A 32 mm stopper rod needs a cover that holds its guide bush and keeps it from turning. Heights are from the flange face on which the cover stands. A 40 mm hole goes down from there; the cover must reach -13.5 in it to close the rod seal's groove. Six M6 threads lie on a 53 circle at 0, 45, 135, 180, 225 and 315 degrees. The well round the cover is 72 across and 56 wide, open at 180 degrees. A bench 5 high fills its front beyond y = -23.2. The bush is 32 x 36 x 30. A steel key ring, 6 high below its lugs, has a 40 mm rim 1.2 thick over a hexagon 37 across flats with R10 corners; the rim's top must lie at +24. One corner of the hexagon points to 90 degrees and has a 2.6 mm cross hole, 3 below the rim's top. The pallet strikes at +54 with 6,200 N, loading the bush with 11.7 kN, and can twist the ring with 77 N m. 1,500 a year, in dusty halls.

The spigot, not the screws, should carry the side load, so it fills the 40 mm hole with 0.07 play and 13.5 mm of depth. The outline is far from round and 1,500 a year pays for a gravity die, so the cover is cast in A356. Spigot, bores and pocket are then machined and the cover is painted.

The body is 24 high and 53.5 wide. The spigot leaves only 2 mm of wall round the bush, but the flange's hole backs it. The bush is pressed in from above onto a 1 mm lip. Over it, a hexagonal pocket 6.3 deep takes the 77 N m on its flats, and the ring's rim rests on a seat of its own. A 2 mm hole from the back, 3 mm under the top, takes a dowel that keeps the ring from lifting.

The front underside is cut away 6 mm high to clear the bench. The six screw heads are sunk, and the screws grip 12 mm of flange.

The model, in CadQuery:

```python
"""Guide cover 50. The spigot's end is at z = 0, so the flange face of the brief lies at z = 13.5."""

from math import cos, radians, sin, sqrt
import cadquery as cq

pilot_play = 0.07
lead = 0.5  # lead-in chamfer
edge = 0.3  # broken edge
draft_out = 1.5
cast_stock = 1.5
rod_room = 0.4  # a cover's bore beside the bush, over the rod
clearance = {3: 3.4, 4: 4.5, 5: 5.5, 6: 6.6, 8: 9, 10: 11}
pipe_hole = 10.8
air_wall = 3  # casting between a port and the open air


class S50:
    """Sizes of the stopper cylinder to which the cover belongs."""

    rod = 32
    bush = (36, 30)  # outside, length
    bush_z = 105.5
    gland = (40, 4)  # rod seal groove: diameter, width
    gland_z = 100.5


def corners(x, y):
    return [(x / 2, y / 2), (-x / 2, y / 2), (-x / 2, -y / 2), (x / 2, -y / 2)]


def polar(r, degrees):
    return r * cos(radians(degrees)), r * sin(radians(degrees))


housing_h = 93
flange50_w = 73.5
flange50_h = 20
skirt_h = 12
flange50_top = skirt_h + flange50_h
well_depth = 7.5
land_h = 0.5
shelf_depth = 2
pad50_proud = 0.25
ports50_front_y = -flange50_w / 2 - pad50_proud
bench_y = ports50_front_y + pipe_hole + air_wall
guide_d, guide_w, guide_h, guide_tab_x, guide_tab_w = 69.5, 53.5, 24, 39, 16
guide_circle = 53
guide_angles = (0, 45, 135, 180, 225, 315)
guide_screw_seat = (11, 6.2)
ejector_circle, ejector_angles, ejector_d, ejector_depth = 56, (22.5, 157.5, 202.5, 337.5), 5.5, 0.3
ejector_places = [polar(ejector_circle / 2, a) for a in ejector_angles] + corners(19, 45)
ring_d = 40
ring_h = 6
ring_rim_h, ring_hex, ring_hex_r, ring_pocket_depth = 1.2, 37, 10, 6.3
ring_pin = (2, 8)
ring_pin_y = 17.5
land_top = flange50_top - well_depth + land_h
guide_z = housing_h + land_top
guide_spigot_d, guide_spigot_z = S50.gland[0], S50.gland_z + S50.gland[1]
guide_base = guide_z - guide_spigot_z
guide_top = guide_base + guide_h
guide_step_y, guide_step_h = bench_y + 0.3, flange50_top - shelf_depth - land_top + 1  # clears the bench
guide_places = [polar(guide_circle / 2, a) for a in guide_angles]


def half_section(points):
    """The sketch of a turned piece, from (diameter, height) corners."""
    return cq.Workplane("XZ").polyline([(d / 2, z) for d, z in points]).close()


def guide_outline():
    r, y, tab_y = guide_d / 2, guide_w / 2, guide_tab_w / 2
    flat_x = sqrt(r**2 - y**2)
    tab_root_x = sqrt(r**2 - tab_y**2)
    return (
        cq.Sketch()
        .arc((flat_x, -y), (r, 0.0), (flat_x, y))
        .segment((flat_x, y), (-flat_x, y))
        .arc((-flat_x, y), polar(r, 150), (-tab_root_x, tab_y))
        .segment((-tab_root_x, tab_y), (-guide_tab_x, tab_y))
        .segment((-guide_tab_x, tab_y), (-guide_tab_x, -tab_y))
        .segment((-guide_tab_x, -tab_y), (-tab_root_x, -tab_y))
        .arc((-tab_root_x, -tab_y), polar(r, 210), (-flat_x, -y))
        .segment((-flat_x, -y), (flat_x, -y))
        .assemble()
        .vertices()
        .fillet(1.2)
    )


def guide_cover_50_casting():
    """The cover's flange as its die forms it, without the bore and with stock on the underside."""
    return (
        cq.Workplane("XY", origin=(0, 0, guide_base - cast_stock))
        .placeSketch(guide_outline())
        .extrude(guide_h + cast_stock, taper=draft_out)
        .faces(">Z")
        .edges()
        .fillet(0.5)
        # ejector seats
        .faces(">Z")
        .workplane(origin=(0, 0, guide_top))
        .pushPoints(ejector_places)
        .circle(ejector_d / 2)
        .cutBlind(-ejector_depth, taper=20)
    )


def ring_hexagon():
    """With a corner toward the dowel"""
    return (
        cq.Workplane("XY", origin=(0, 0, floor))
        .polygon(6, ring_hex / cos(radians(30)))
        .extrude(ring_pocket_depth)
        .edges("|Z")
        .fillet(ring_hex_r)
        .rotate((0, 0, 0), (0, 0, 1), 90)
    )


free, bush, stop = S50.rod + rod_room, S50.bush[0], S50.bush_z - guide_spigot_z
floor, seat = guide_top - ring_pocket_depth, guide_top - ring_rim_h
bush_seat = [(free, 0), (free, stop), (bush, stop), (bush, floor - edge), (bush + 2 * edge, floor)]
ring_seat = [(bush + 2 * edge, seat), (ring_d, seat), (ring_d, guide_top - edge), (ring_d + 2 * edge, guide_top)]

stock = cq.Workplane("XY", origin=(0, 0, guide_base - cast_stock)).circle(2 * guide_tab_x).extrude(cast_stock)
step = cq.Workplane("XY", origin=(0, guide_step_y - guide_w / 2, guide_base)).box(
    guide_d, guide_w, guide_step_h, centered=(True, True, False)
)
spigot = (
    cq.Workplane("XY")
    .circle((guide_spigot_d - pilot_play) / 2)
    .extrude(guide_base)
    .faces("<Z")
    .edges()
    .chamfer(edge)
)
bore = half_section([(0, 0), *bush_seat, *ring_seat, (0, guide_top)]).revolve(360, (0, 0, 0), (0, 1, 0))
pin_hole = (
    cq.Workplane("XZ", origin=(0, guide_w / 2, guide_top - ring_h / 2))
    .circle(ring_pin[0] / 2)
    .extrude(guide_w / 2 - ring_pin_y)
)

result = (
    guide_cover_50_casting()
    .cut(stock)
    .faces("<Z")
    .edges()
    .chamfer(lead)  # clears the well's blend
    .cut(step)
    .union(spigot)
    .cut(bore)
    .cut(ring_hexagon())
    .cut(pin_hole)
    .faces(">Z")
    .workplane(origin=(0, 0, guide_top))
    .pushPoints(guide_places)
    .cboreHole(clearance[6], *guide_screw_seat)
)
```
